A mains plug needs a part that presses the cord's sheath, 5.5 to 8 mm across, into a saddle, so that a 60 N pull never reaches the wires. The saddle has two ribs, each 1 mm thick and 3 mm apart between centres, hollowed to 3.2 mm below the tops of two 5.2 mm bosses that stand 13.2 mm apart across the cord. Two 2.5 mm screws with 4.4 mm heads go into these bosses; the closed cover lies 7.5 mm above the boss tops, and a cord guard begins 3.1 mm behind the screw line. The part sits near live wires, so its plastic must be V-0; 500,000 are needed a year.

The range of sheaths sets the heights. Seated on the bosses, the tooth leaves 0.8 + 3.2 = 4.0 mm, which bites 1.5 mm into the thinnest sheath. The crown is 4.4 mm high, so the bar can rise 3.1 mm under the cover. An 8 mm sheath needs a rise of only 2.5 mm for the same bite.

The tooth is 1 mm wide and stands 0.6 mm proud of the arch. It lies midway between the saddle ribs and bends the sheath down between them, which holds better than flat pressure.

I mould it in PA6-GF30 V0, for stiffness between the screws, in a straight-pull tool. The bar is 18.6 mm long and 5.4 wide, which leaves 0.4 mm to the guard. Its ears are 2.5 mm thick with 2.8 mm holes, so the bar slides freely on the screws and the sheath can push it back when they are undone.

The model, in FreeCAD:

```python
"""Clamp bar."""

import math

import FreeCAD as App
import Part
from FreeCAD import Vector

DRAFT = 1
RIB_T = 1
CLAMP_PITCH = 13.2
BAR_W, BAR_T, BAR_HOLE, ARCH_W, ARCH_H, CROWN_T, TOOTH_H = 5.4, 2.5, 2.8, 8, 1.4, 3, 0.6


def arch(rise, origin=Vector(0, 0, 0)):
    """The clamp bar's hollow, seen along the cord."""
    start = origin + Vector(0, -ARCH_W / 2, 0)
    end = origin + Vector(0, ARCH_W / 2, 0)
    curve = Part.Arc(start, origin + Vector(0, 0, rise), end).toShape()
    chord = Part.LineSegment(end, start).toShape()
    return Part.Face(Part.Wire([curve, chord]))


def clamp_bar_outside():
    """The bar before its arch is hollowed and its holes are cored."""
    crown = arch(ARCH_H + CROWN_T - BAR_T, Vector(-BAR_W / 2, 0, BAR_T)).extrude(Vector(BAR_W, 0, 0))
    length = CLAMP_PITCH + BAR_W
    box = Part.makeBox(BAR_W, length, BAR_T, Vector(-BAR_W / 2, -length / 2, 0))

    # drafted outline: a tapered block with half a cone at each end
    height = 2 * BAR_T
    r_bottom = BAR_W / 2
    r_top = r_bottom - height * math.tan(math.radians(DRAFT))
    y = CLAMP_PITCH / 2
    section = Part.makePolygon([
        Vector(-r_bottom, -y, 0),
        Vector(r_bottom, -y, 0),
        Vector(r_top, -y, height),
        Vector(-r_top, -y, height),
        Vector(-r_bottom, -y, 0),
    ])
    middle = Part.Face(section).extrude(Vector(0, CLAMP_PITCH, 0))
    end = Part.makeCone(r_bottom, r_top, height, Vector(0, y, 0), Vector(0, 0, 1), 180)
    other_end = end.rotated(Vector(0, 0, 0), Vector(0, 0, 1), 180)
    outline = middle.multiFuse([end, other_end]).removeSplitter()

    return box.fuse(crown).removeSplitter().common(outline)


bar = clamp_bar_outside().cut(
    arch(ARCH_H - TOOTH_H, Vector(-BAR_W / 2, 0, 0)).extrude(Vector(BAR_W, 0, 0))
)
for side in (1, -1):  # deeper on each side of the tooth that dents the sheath
    hollow = arch(ARCH_H, Vector(side * RIB_T / 2, 0, 0))
    bar = bar.cut(hollow.extrude(Vector(side * BAR_W / 2, 0, 0)))

for y in (-CLAMP_PITCH / 2, CLAMP_PITCH / 2):
    bar = bar.cut(Part.makeCylinder(BAR_HOLE / 2, 2 * BAR_T, Vector(0, y, 0)))

result = bar.removeSplitter()
Part.show(result)
```
